This cover closes one half of a robot's elbow, over a motor. A mirrored half meets it at y = 0 and must share its outline. Origin: the elbow axis in the middle plane; x forward, z up, y outward.

- Motor: x -63 to 9, y 12 to 40, z 60 to 88.
- Casting: side face at y = 43 with M3 threads at (x, z) = (-52, 37) and (43, 38); back edge at x = -60, up to z = 44; a leg at y = 0 reaches z = 92.
- Front housing: its face leans from x = 56 at y = 0 to 57.3 at y = 50. Its top is at z = 97 and its side at y = 43, with a 14 mm radius between them.
- The other half holds a cable loop that reaches x = -72.
- Beyond y = 45 the upper arm swings below, up to z = 27. With the elbow stretched, its back leans from x = -78.7 at z = 35.4 to -83.4 at z = 56.5.

IP30 applies in a dry room. Quantity: 1,500 a year.

The shell has to wrap a motor and still miss a moving arm, so I let the neighbours set its ends. The back is at x = -77: that holds the cable loop inside a 2.5 mm wall and stays 4.8 mm from the stretched arm, nearest at the round below the back. The top is at z = 97, 2.5 mm clear of the casting's leg. The lower edge ends at about z = 28.4 where the arm swings past.

The form is round on several sides, and at 1,500 a year I mould it in ABS V0. The front edge leans with the housing's face and stays 0.6 mm behind it. In the upper corners the cover stands a little outside the housing, so the seam is wider there and has to be tried with IP30's 2.5 mm probe. The side stands at y = 49 and is bevelled to about y = 46 at the front.

A lip inside the lower edge closes the slit beside the casting. Two screws hold the cover, with their heads sunk in wells. The outer edge has a 15 mm radius.

The model, in build123d:

```python
"""Elbow cover near. Outward is -y here: the brief's y = 43 is y = -43 in the program."""

import functools
import math
from build123d import *

DRAFT = 1.5
COVER_WALL = 2.5
WELL_D, PILLAR_D = 6.8, 6.2  # the covers' screw wells and the pillars under them
BASE_W = 66
SIDE_SCREWS = [(x, z) for x in (-51, 51) for z in (41, 127)]
ARM_NEAR = -53
ARM_FAR = 59
BELT_COVER_SCREWS = [(-14, 178), (2.5, 123), (-48, 83), (33, 66)]
CABLE_COVER_SCREWS = [(35, 40), (-46, 40), (20, 186), (-18, 186)]
ELBOW_W = 43
FRONT_X = 57
ELBOW_COVER = [(90, 77, 20), (-56, 76, 21), (-59, 52, 18), (-10, 12, 18), (90, 12, 18)]
ELBOW_COVER_W, ELBOW_COVER_Z, ELBOW_COVER_EDGE = 49, 28.5, 15
ELBOW_COVER_GAP = 0.6  # all along the covers' front edge, behind the drafted face of the front housing
ELBOW_COVER_SCREWS = [(-52, 37), (43, 38)]
FOREARM_W = 33
FOREARM_COVER_SCREWS = [(x, z) for x in (91, 239) for z in (18, 82)]
X = Vector(1, 0, 0)
Y = Vector(0, 1, 0)
CUT = Mode.SUBTRACT


def seat(point, way):
    """A place on a face: z points out of the face, x lies along the link's x, or along its y on faces that look forward or back."""
    return Location(Plane(point, x_dir=Y if abs(way.X) > 0.01 else X, z_dir=way))


def on_side(points, y):
    """Seats at (x, z) points of a side face."""
    return [seat((x, y, z), Y if y > 0 else -Y) for x, z in points]


def oblong(u0, u1, v0, v1, r):
    return [(u0 + r, v0 + r, r), (u1 - r, v0 + r, r), (u1 - r, v1 - r, r), (u0 + r, v1 - r, r)]


def outline(circles, inset=0):
    """The face inside tangents and arcs that run round the circles."""
    rounds = [(Vector(u, v), r - inset) for u, v, r in circles]
    pairs = list(zip(rounds, rounds[1:] + rounds[:1]))
    normals = [math.atan2((q - p).Y, (q - p).X) - math.acos((r - s) / (q - p).length) for (p, r), (q, s) in pairs]
    touch = lambda p, r, a: p + Vector(math.cos(a), math.sin(a)) * r
    edges = []
    for k, ((p, r), (q, s)) in enumerate(pairs):
        a, b = normals[k - 1], normals[k]
        sweep = (b - a) % math.tau if r > 0 else -((a - b) % math.tau)
        edges += [Edge.make_three_point_arc(touch(p, r, a), touch(p, r, a + sweep / 2), touch(p, r, b)), Edge.make_line(touch(p, r, b), touch(q, s, b))]
    return Face(Wire(edges))


def lean(depth, draft=DRAFT):
    return abs(depth) * math.tan(math.radians(draft))


def slab(circles, y0, y1, edge=0, inset=0):
    """An (x, z) outline drawn from y0 to y1 with draft, its edge at y1 rounded."""
    solid = Solid.make_loft([(Plane.XZ.offset(-y) * outline(circles, inset + lean(y - y0))).outer_wire() for y in (y0, y1)], ruled=True)
    return solid.fillet(edge, solid.edges().group_by(Axis.Y)[0 if y1 < y0 else -1]) if edge else solid


def wedge(points, plane):
    """A polygon drawn right through the link."""
    return Solid.extrude(plane.offset(-400) * Face(Wire.make_polygon(points)), plane.z_dir * 800)


def turned(profile):
    """The solid of a (radius, z) profile."""
    return Solid.revolve(Face(Wire.make_polygon([(r, 0, z) for r, z in profile])), 360, Axis.Z)


def rimmed(circles, rim, top, edge, inset, start=0):
    """A slab from the rim to the top; once inset, it runs 1 past the rim, which it leaves open."""
    way, past = math.copysign(1, top - rim), bool(inset)
    return slab(circles, rim - way * past, top - way * inset, max(edge - inset, 0), start + inset - lean(past))


def elbow_cover_form(inset=0):
    """The near half; its front is bevelled down to the casting."""
    bevel = [(FRONT_X - 23, -ELBOW_COVER_W - 3 + inset), (FRONT_X + 10, -ELBOW_COVER_W + 6 + inset), (FRONT_X + 10 + inset, 5), (150, 5), (150, -70)]
    return rimmed(ELBOW_COVER, -0.1, -ELBOW_COVER_W, ELBOW_COVER_EDGE, inset).cut(wedge(bevel, Plane.XY))


def screw_well(head):
    """The hole in a pillar and the well for the screw's head."""
    return turned([(0, 0), (1.7, 0), (1.7 + lean(head, 0.6), head), (WELL_D / 2, head), (WELL_D / 2 + lean(20), head + 20), (0, head + 20)])


def cover_shell(form, seats, head, openings=(), ribs=()):
    """A shell with a pillar down to each screw's seat; the heads lie at that height over the seats."""
    r = WELL_D / 2 + 1.6
    pillar = [(PILLAR_D / 2, 0), (PILLAR_D / 2 + lean(head, 0.7), head - 2), (r, head - 2)] if head > 4 else [(r, 0)]
    post, within = turned([(0, 0), *pillar, (r + lean(22), head + 20), (0, head + 20)]), form(COVER_WALL / 2)
    with BuildPart() as cover:
        add(form())
        add(form(COVER_WALL), mode=CUT)
        for place in seats:
            add((place * post) & within)
        for rib in ribs:
            add(rib & within)
        add([place * screw_well(head) for place in seats], mode=CUT)
        for opening in openings:
            add(opening, mode=CUT)
    return cover.part


COVER_SEATS = {"belt": (on_side(BELT_COVER_SCREWS, ARM_NEAR), 25.5), "cable": (on_side(CABLE_COVER_SCREWS, ARM_FAR), 19), "elbow": (on_side(ELBOW_COVER_SCREWS, -ELBOW_W), 2.5),
               "forearm": (on_side(FOREARM_COVER_SCREWS, -FOREARM_W), 2.5), "base": (on_side(SIDE_SCREWS, -BASE_W), 2.5)}


def elbow_cover_openings():
    below = wedge([(5, ELBOW_COVER_Z - 1.5), (-55, ELBOW_COVER_Z + 0.1), (-55, -20), (5, -20)], Plane.YZ)
    ahead = wedge([*((FRONT_X - 1 - ELBOW_COVER_GAP + lean(y), y) for y in (0, -55)), (200, -55), (200, 0)], Plane.XY)
    casting = slab([(-60, 0, 1.5), (0, 0, 1.5), (0, ELBOW_COVER_Z + 6, 1.5), (-53, ELBOW_COVER_Z + 8, -0.5), (-60, ELBOW_COVER_Z + 12, 1.5)], 1, -ELBOW_W - 0.5)
    return below, ahead, casting


@functools.cache
def make_elbow_cover_near():
    lip = slab(oblong(-52, FRONT_X, ELBOW_COVER_Z - 3, ELBOW_COVER_Z + 2, 1), -ELBOW_COVER_W, -ELBOW_W - 0.8)  # closes the slit beside the casting
    return cover_shell(elbow_cover_form, *COVER_SEATS["elbow"], elbow_cover_openings(), [lip])


result = make_elbow_cover_near()
```
